The magnetic core of a 380 VA mains transformer is built from flat packs, twenty of which fill a 50 mm stack; each pack is closed by a straight bar, and alternate packs enter the coil from opposite ends. Measured from the coil's centre, the former has a bore 44.8 mm wide and is 66 mm long, the coil is 81 mm wide outside, and four 6 mm rivets pass through the stack at 111 x 88.8 mm. The coil puts 240 V on 390 turns at 50 Hz, and the flux density should stay below 1.4 T. The core may be up to 150 mm wide, and 400,000 packs are needed a year at low cost.

The flux has to pass through the former's bore, so the middle leg fills it: 44.4 mm wide with 0.4 mm of play. With 96% iron in the 50 mm stack, that gives 0.615/(4.44 x 50 x 0.00213) = 1.30 T.

Each outer leg and the yoke carry half the flux and are half as wide, 22.2 mm. The windows are 22.2 x 66.6 mm, which clears the 66 mm former and leaves 3.9 mm beside the coil. These proportions waste no steel: the windows of two E's, end to end, are two closing bars of 22.2 x 133.2 mm.

M400-50A sheet, 0.5 mm thick, keeps eddy losses low and is stamped in a progressive die. Five sheets make a 2.5 mm pack, which is quicker to lace than single sheets. The two 6.4 mm holes sit in the yoke's outer corners, where little flux runs. The closing bar carries the other two, so the holes line up when packs alternate.

CAD program (FreeCAD, mm):

```python
"""E laminations."""

import FreeCAD as App
import Part
from FreeCAD import Vector

SIDES = (-1, 1)
LEG = 22.2
SHEET = 0.5
PACKET = 5 * SHEET  # laced five sheets at a time
BOLT_X, BOLT_Z = 2.5 * LEG, 2 * LEG
BOLT_HOLE = 6.4

# outline of the E, in leg widths
outline = [
    (-3, -2.5), (3, -2.5), (3, 1.5), (2, 1.5), (2, -1.5), (1, -1.5),
    (1, 1.5), (-1, 1.5), (-1, -1.5), (-2, -1.5), (-2, 1.5), (-3, 1.5),
]
points = [Vector(x * LEG, y * LEG, -PACKET / 2) for x, y in outline]
profile = Part.Face(Part.makePolygon(points + points[:1]))
packet = profile.extrude(Vector(0, 0, PACKET))

bolt_holes = [
    Part.makeCylinder(BOLT_HOLE / 2, PACKET + 2, Vector(s * BOLT_X, -BOLT_Z, -PACKET / 2 - 1))
    for s in SIDES
]
packet = packet.cut(bolt_holes)

result = packet
Part.show(result)
```
